Design the first segment of a powered prosthetic finger, from the knuckle to the middle joint. The datum is the knuckle axis, with x along the finger and y toward the palm.

- Knuckle: a bearing stack 11.2 mm wide on a 3 mm axle. The fixed post that holds the bearings is 9 mm wide and reaches up to 11.9 mm from the axis on the fingertip's side; the segment swings 90° round it.
- Middle joint: at x = 40 mm, a fingertip root 12 mm wide on another 3 mm axle. Both axles are held by countersunk M2 screws.
- Drive: a pin across the finger, 2.02 mm thick and 16 mm long, pulls toward the knuckle at (12, 8.5). When the finger is pushed shut from outside, the pin must run freely through (16.5, 7) to (20.3, 4.2).
- The drive link's head, 8 mm wide, and a 2.5 mm thick cross link work inside the segment.
- The pin pulls with 115 N in use and 510 N before an overload pin elsewhere breaks.
- Neighbouring fingers stand 19.5 to 21.5 mm apart.

The hand is worn daily. 300 segments are needed a year.

Both links need the inside, so the segment is a U open toward the palm, with ears at each end. A thin U with a curved back wastes most of a billet, so it is investment cast in 316 and milled only where it must fit.

The forks are cast with 0.5 mm of stock a face and milled to 11.4 and 12.4 mm. That leaves 0.2 mm over the bearings and 0.4 mm over the fingertip root. The ears are 3.1 mm thick at the knuckle and 2 mm at the middle joint.

Between them the wall is 1.5 mm. A lobe on each side reaches down to y = 12 to carry a curved slot, 2.1 mm wide, along the pin's path. In normal use the pin pulls at the slot's near end. The segment is about 16.8 mm wide there and 13.8 mm inside, so the 16 mm pin ends short of the outer faces and, with its edges broken, bears on about 1 mm of each wall. At 510 N that is 510 / (2 × 1 × 2.02) = 126 MPa, which cast 316 stands, since it yields at about 200 MPa.

The knuckle end is 17.6 mm wide, which leaves about 2 to 4 mm to the next finger. Axle holes are reamed through both ears and countersunk outside.

The part in FreeCAD (millimetres):

```python
"""Proximal segment."""

import math
import FreeCAD as App
import Part
from FreeCAD import Vector

SEAM = 0.2
SINK = 4.5  # countersink for ISO 10642
PROXIMAL = 40
AXLE_D = 3
DRIVE_PIN = (12, 8.5)
SLOT_PATH, SLOT_WIDTH = (DRIVE_PIN, (16.5, 7), (20.3, 4.2)), 2.1
KNUCKLE_WIDTH, WAIST_WIDTH, MIDDLE_WIDTH = 17.6, 15, 16.4
KNUCKLE_GAP, MIDDLE_GAP, GAP_ROUND = 11.4, 12.4, 2.1  # both forks are milled; the knuckle's leaves 0.2 over its bearings
EAR_R, PROXIMAL_WALL, PROXIMAL_BACK, LOBE, CHANNEL_START, WEB_START, WEB_SHORT = 3.8, 1.5, -7.3, (9, 12), 6.5, 12.3, 6.5
FAR = 150


def outline(*corners):
    """A closed wire of corners (x, y, z), or (x, y, z, radius) where it is rounded."""
    points = [Vector(*corner[:3]) for corner in corners]
    bends = []
    for i, corner in enumerate(corners):
        point = points[i]
        if len(corner) == 3:
            bends.append((point,))
            continue
        radius = corner[3]
        u = (points[i - 1] - point).normalize()
        v = (points[(i + 1) % len(points)] - point).normalize()
        half = u.getAngle(v) / 2
        reach = radius / math.tan(half)
        middle = point + (u + v).normalize() * (radius / math.sin(half) - radius)
        bends.append((point + u * reach, middle, point + v * reach))
    edges = []
    for a, b in zip(bends, bends[1:] + bends[:1]):
        edges.append(Part.makeLine(a[-1], b[0]))
        if len(b) == 3:
            edges.append(Part.Arc(*b).toShape())
    return Part.Wire(edges)


def even_rows(rows, count):
    """Rows at even steps, on curves that pass through the given ones and never overshoot them."""
    spans = [math.hypot(b[0] - a[0], b[1] - a[1]) for a, b in zip(rows, rows[1:])]
    rates = [[(v - u) / h for u, v in zip(a, b)] for a, b, h in zip(rows, rows[1:], spans)]
    slopes = [rates[0], *([2 * p * q / (p + q) if p * q > 0 else 0 for p, q in zip(a, b)] for a, b in zip(rates, rates[1:])), rates[-1]]
    for i in range(count):
        s, k = i * sum(spans) / (count - 1), 0
        while k < len(spans) - 1 and s > spans[k]:
            s, k = s - spans[k], k + 1
        t, h = s / spans[k], spans[k]
        ends = zip(rows[k], rows[k + 1], slopes[k], slopes[k + 1])
        yield [(1 - t) ** 2 * ((1 + 2 * t) * a + t * h * p) + t * t * ((3 - 2 * t) * b + (t - 1) * h * q) for a, b, p, q in ends]


def proximal_arch(inset):
    """The proximal segment's U section, drawn in by inset."""
    widths = ((-5, KNUCKLE_WIDTH), (4, KNUCKLE_WIDTH), (PROXIMAL - 16, WAIST_WIDTH), (PROXIMAL - 4, MIDDLE_WIDTH), (PROXIMAL + 5, MIDDLE_WIDTH))
    sections = []
    for x, width in even_rows(widths, 12):
        half, back, corner = width / 2 - inset, PROXIMAL_BACK + inset, 6 - inset
        sections.append(outline((x, 15, -half), (x, 15, half), (x, back, half, corner), (x, back, -half, corner)))
    return Part.makeLoft(sections, True, False, False, 8)


def proximal_casting():
    length, r = PROXIMAL, EAR_R
    back = [(-r, -r + 0.8, -FAR, r - 0.1), (WEB_START + 2, PROXIMAL_BACK - 0.5, -FAR), (length - WEB_SHORT, PROXIMAL_BACK - 0.5, -FAR), (length - 4, -r, -FAR, 3), (length + r, -r, -FAR, r - 0.1)]
    palm = [(length + r, r, -FAR, r - 0.1), (length - 6, r, -FAR, 8), (LOBE[0] + 9.5, LOBE[1], -FAR, 14), (*LOBE, -FAR, 3), (LOBE[0], r, -FAR, 2), (-r, r, -FAR, r - 0.1)]
    side = Part.Face(outline(*back, *palm)).extrude(Vector(0, 0, 2 * FAR))

    channel_end = length - WEB_SHORT + GAP_ROUND + SEAM
    channel = Part.makeBox(channel_end - CHANNEL_START, 2 * FAR, 2 * FAR, Vector(CHANNEL_START, -FAR, -FAR))
    inner = proximal_arch(PROXIMAL_WALL).common(channel)
    return proximal_arch(0).common(side).cut(inner)


def fork_gap(gap, start, end):
    """The room between the ears at one end."""
    half = gap / 2
    plan = outline(*[(x, -FAR, z, GAP_ROUND) for x, z in ((start, -half), (end, -half), (end, half), (start, half))])
    return Part.Face(plan).extrude(Vector(0, 2 * FAR, 0))


def axle_hole(x, width):
    """Each axle's hole is reamed through both ears, and countersunk from both sides."""
    r, sink, top = AXLE_D / 2, SINK / 2, width / 2
    neck = top - (sink - r)
    half_section = outline(
        (x, 0, -top - 1), (x + sink, 0, -top - 1), (x + sink, 0, -top), (x + r, 0, -neck),
        (x + r, 0, neck), (x + sink, 0, top), (x + sink, 0, top + 1), (x, 0, top + 1),
    )
    return Part.Face(half_section).revolve(Vector(x, 0, 0), Vector(0, 0, 1), 360)


def drive_slot():
    """The drive pin pulls at the near end; a push on the finger runs it along the slot."""
    a, b, c = [Vector(x, y, -FAR) for x, y in SLOT_PATH]
    centre = Part.Arc(a, b, c).toShape().Curve.Center
    u, v, w = [(p - centre).normalize() * (SLOT_WIDTH / 2) for p in (a, b, c)]
    up = Vector(0, 0, 1)
    arcs = [
        Part.Arc(a + u, b + v, c + w),
        Part.Arc(c + w, c + w.cross(up), c - w),
        Part.Arc(c - w, b - v, a - u),
        Part.Arc(a - u, a - u.cross(up), a + u),
    ]
    return Part.Face(Part.Wire([arc.toShape() for arc in arcs])).extrude(Vector(0, 0, 2 * FAR))


part = proximal_casting()
part = part.cut(fork_gap(KNUCKLE_GAP, -20, WEB_START))
part = part.cut(fork_gap(MIDDLE_GAP, PROXIMAL - WEB_SHORT, FAR))
part = part.cut(drive_slot())
for x, width in ((0, KNUCKLE_WIDTH), (PROXIMAL, MIDDLE_WIDTH)):
    part = part.cut(axle_hole(x, width))

result = part
Part.show(result)
```
